Fourteen linear drives stand in a ring in a robot hand's forearm; this plate carries them. Datum: forearm axis and the plate's inner face, z = 0, outward positive; mm.

1. Drive cases of 15 diameter pass through on radius 36.5, every 25.71° from 12.86°. Each has a ledge 2 thick, a 13 disc set 2.2 outward, with its bearing face at z = 3. It presses inward with up to 240 N and must not turn.
2. Seven M3 studs clamp the plate, on radius 41.8 from 0°.
3. On radius 27.4, every 12.86° from 6.43°, there are 28 ways through: 14 for cords with 3 mm end screws, the others for a screwdriver that turns such screws.
4. Two boards, 46 x 1.6, stand on edge at x = ±3.2, reaching z = 3.65. Their leads and plugs pass beside them.
5. Four M2.5 spacers: (±15.5, ±15.5).
6. Seven radial M2 cover screws: z = -2.5, from 25.71°, inside a tube of 89 bore.
7. Cover bore: 92.6.
8. 400 a year.

The drives' thrust and the crowded hole pattern settle this plate. I mill it from 6061-T6 from both faces and anodise it.

It is 5 mm thick. Crescent seats 2 mm deep clock the ledges and leave 3 mm under them. Each crescent has about 11 mm² of contact, so 240 N presses with some 21 MPa.

The case holes are 15.1 mm. Cord holes of 3.2 mm, set 0.2 mm inward of the cords, let the end screws through and leave a web of about 0.8 mm beside each case.

Grooves 1.8 mm wide and 1.5 mm deep hold the boards' edges. Two openings of 13 x 22 mm beside them pass the plugs.

The cover screws lie beyond the inner face, so seven lugs stand out there, 5 mm wide and 5 mm high. They end at radius 44.3, just inside the tube, and give each M2 screw 3 mm of thread. They are drilled and tapped in a jig.

The rim is 92.4 mm across, which centres the cover with 0.1 mm all round.

The model, in CadQuery:

```python
"""Middle plate. Its inner face lies at z = 12.5 here, not at 0; outward is up."""

import math
import cadquery as cq

BAYS = 7
TAB_HOLE_H = 10
WINDOW_H = 12.5
PLATE_D = 92.4
MIDDLE_PLATE = 5
POST_R = 41.8
POST_THREAD = 3
LUG_WIDTH, LUG_HEIGHT, LUG_R = 5, 5, (41, 44.3)
MIDDLE_SEAT = 2
SEAT_PLAY = 0.1
TENDON_HOLE_D, TENDON_HOLE_INSET = 3.2, 0.2  # a cord's end screw passes them, and so does the long screwdriver that turns such a screw
CARD_X = 3.2
CARD_GROOVE = (1.8, 47.2)
CARD_GROOVE_DEPTH = 1.5
HATCH_X, HATCH, HATCH_R = 14.5, (13, 22), 4
SPACER_XY = 15.5
CLEARANCE_HOLE = {2: 2.4, 2.5: 2.9, 3: 3.4, 4: 4.5, 6: 6.6}
MUSCLES = 28
MUSCLE_R = 36.5
MOTOR_D = 15
MOTOR_FLANGE_D, MOTOR_FLANGE_OFFSET = 13, 2.2  # a crescent on the case, which clocks the drive in this plate and bears its thrust there
EYE_X = 9.8
TIE_H = WINDOW_H + MIDDLE_PLATE
POST_ANGLES = [360 / BAYS * k for k in range(BAYS)]
TAB_ANGLES = [angle + 180 / BAYS for angle in POST_ANGLES]
OUTLET_PITCH = 360 / MUSCLES
OUTLET_ANGLES = [OUTLET_PITCH * (k + 0.5) for k in range(MUSCLES)]
TUBE_ANGLES = [OUTLET_PITCH * k for k in range(1, MUSCLES, 2)]
SWING = math.degrees(math.asin(MUSCLE_R * math.sin(math.radians(OUTLET_PITCH / 2)) / EYE_X)) - OUTLET_PITCH / 2
OUTLET_R = EYE_X * math.sin(math.radians(SWING)) / math.sin(math.radians(OUTLET_PITCH / 2))
TENDON_HOLES = [(OUTLET_R - TENDON_HOLE_INSET, angle) for angle in OUTLET_ANGLES]


def polar(r, angle):
    return r * math.cos(math.radians(angle)), r * math.sin(math.radians(angle))


def cover_lug():
    """A lug on the x axis, with its screw hole."""
    side_x = math.sqrt(LUG_R[1] ** 2 - (LUG_WIDTH / 2) ** 2)
    hole = (
        cq.Workplane("YZ", origin=(LUG_R[1], 0, TAB_HOLE_H))
        .circle(2 / 2)
        .extrude(-(LUG_R[1] - LUG_R[0] + 1))
    )
    return (
        cq.Workplane("XY", origin=(0, 0, WINDOW_H))
        .moveTo(LUG_R[0], -LUG_WIDTH / 2)
        .lineTo(side_x, -LUG_WIDTH / 2)
        .threePointArc((LUG_R[1], 0), (side_x, LUG_WIDTH / 2))
        .lineTo(LUG_R[0], LUG_WIDTH / 2)
        .close()
        .extrude(-LUG_HEIGHT)
        .cut(hole)
    )


plate = cq.Workplane("XY", origin=(0, 0, TIE_H)).circle(PLATE_D / 2).extrude(-MIDDLE_PLATE)

# lugs for the cover screws
lug = cover_lug()
for angle in TAB_ANGLES:
    plate = plate.union(lug.rotate((0, 0, 0), (0, 0, 1), angle))

hatches = (
    cq.Workplane("XY", origin=(0, 0, TIE_H))
    .pushPoints([(-HATCH_X, 0), (HATCH_X, 0)])
    .rect(*HATCH)
    .extrude(-MIDDLE_PLATE)
    .edges("|Z")
    .fillet(HATCH_R)
)

plate = (
    plate
    # motor flanges, which look away from the forearm's axis
    .pushPoints([polar(MUSCLE_R + MOTOR_FLANGE_OFFSET, angle) for angle in TUBE_ANGLES])
    .circle((MOTOR_FLANGE_D + SEAT_PLAY) / 2)
    .cutBlind(-MIDDLE_SEAT)
    # card grooves
    .pushPoints([(-CARD_X, 0), (CARD_X, 0)])
    .slot2D(CARD_GROOVE[1], CARD_GROOVE[0], 90)
    .cutBlind(-CARD_GROOVE_DEPTH)
    # motors
    .pushPoints([polar(MUSCLE_R, angle) for angle in TUBE_ANGLES])
    .circle((MOTOR_D + SEAT_PLAY) / 2)
    .cutBlind(-MIDDLE_PLATE)
    # posts
    .pushPoints([polar(POST_R, angle) for angle in POST_ANGLES])
    .circle(CLEARANCE_HOLE[POST_THREAD] / 2)
    .cutBlind(-MIDDLE_PLATE)
    # tendons
    .pushPoints([polar(*hole) for hole in TENDON_HOLES])
    .circle(TENDON_HOLE_D / 2)
    .cutBlind(-MIDDLE_PLATE)
    # spacers
    .rarray(2 * SPACER_XY, 2 * SPACER_XY, 2, 2)
    .circle(2.5 / 2)
    .cutBlind(-MIDDLE_PLATE)
    .cut(hatches)
)

result = plate
```
